Two chambers in a pump's head, one for inlet and one for hot exhaust air, have to be sealed from each other and from outside against up to 2 bar. The head has a groove for it, 1.6 mm deep and 2.1 mm wide at its floor, opening slightly toward a flat metal plate that closes it. From the head's centre, the groove's centre line is a 46 mm square whose corners are cut off at 24.5 mm, with the eight corners that this leaves rounded to a 5 mm radius, and with a bar across the middle that widens into a ring of 2.7 mm radius round a screw hole. The exhaust air reaches about 110 °C in steady running, the head is turned over during assembly, and 40,000 gaskets are needed a year.

Silicone stands the 110 °C and stays soft. One compression-moulded piece follows the whole groove: loop, dividing bar and the eye round the screw hole, so there are no joints to leak.

The section is 2 mm high in a 1.6 mm groove, a squeeze of 20%. Rubber changes shape but hardly changes volume, so it needs room sideways. At 1.45 mm wide it has 2.9 mm² in a groove of about 3.5 mm², a filling of 83%.

A strand that narrow would drop out when the head is turned over. Fourteen round nibs, 2.45 mm wide, are spread along the loop and the bar. They are wider than the 2.1 mm floor and grip the groove's walls. They take only half of the height, the half that goes into the groove first.

CAD program (FreeCAD, mm):

```python
"""Head gasket. A loop with a dividing bar; its eye seals the screw hole, and its nibs grip the head's groove."""

import math

import FreeCAD as App
import Part
from FreeCAD import Vector

SQUARE = 54
GASKET_HALF, GASKET_DIAGONAL, GASKET_EYE = 23, 24.5, 2.7
GASKET_W = 1.45
GASKET_H = 2
NIB_D, NIB_PITCH, BAR_NIB_PITCH = 2.45, 12, 26


def centred_box(length, width):
    return Part.makeBox(length, width, GASKET_H, Vector(-length / 2, -width / 2, 0))


def upright_edges(shape):
    return [e for e in shape.Edges if e.BoundBox.ZLength > GASKET_H / 2]


def chambers(margin):
    """The two chambers, which the gasket's centre line encloses, less a margin."""
    halves = (
        gasket_loop(-margin)
        .cut(centred_box(SQUARE, 2 * margin))
        .cut(Part.makeCylinder(GASKET_EYE + margin, GASKET_H))
    )
    corners = [e for e in upright_edges(halves) if abs(e.CenterOfMass.y) < 2 * margin]
    return halves.makeFillet(1.2, corners)


def gasket_loop(margin):
    square = 2 * (GASKET_HALF + margin)
    diamond = 2 * (GASKET_DIAGONAL + margin)
    loop = centred_box(square, square).common(
        centred_box(diamond, diamond).rotated(Vector(0, 0, 0), Vector(0, 0, 1), 45)
    )
    return loop.makeFillet(5 + margin, upright_edges(loop))


diagonal = GASKET_DIAGONAL / math.sqrt(2)
nib_points = [(-BAR_NIB_PITCH / 2, 0), (BAR_NIB_PITCH / 2, 0)]
for sx in (-1, 1):
    for sy in (-1, 1):
        nib_points += [
            (sx * GASKET_HALF, sy * NIB_PITCH / 2),
            (sx * NIB_PITCH / 2, sy * GASKET_HALF),
            (sx * diagonal, sy * diagonal),
        ]
nibs = [
    Part.makeCylinder(NIB_D / 2, GASKET_H / 2, Vector(x, y, GASKET_H / 2))
    for x, y in nib_points
]

gasket = (
    gasket_loop(GASKET_W / 2)
    .cut(chambers(GASKET_W / 2))
    .cut(Part.makeCylinder(GASKET_EYE - GASKET_W / 2, GASKET_H))
    .multiFuse(nibs)
    .removeSplitter()
)

result = gasket
Part.show(result)
```
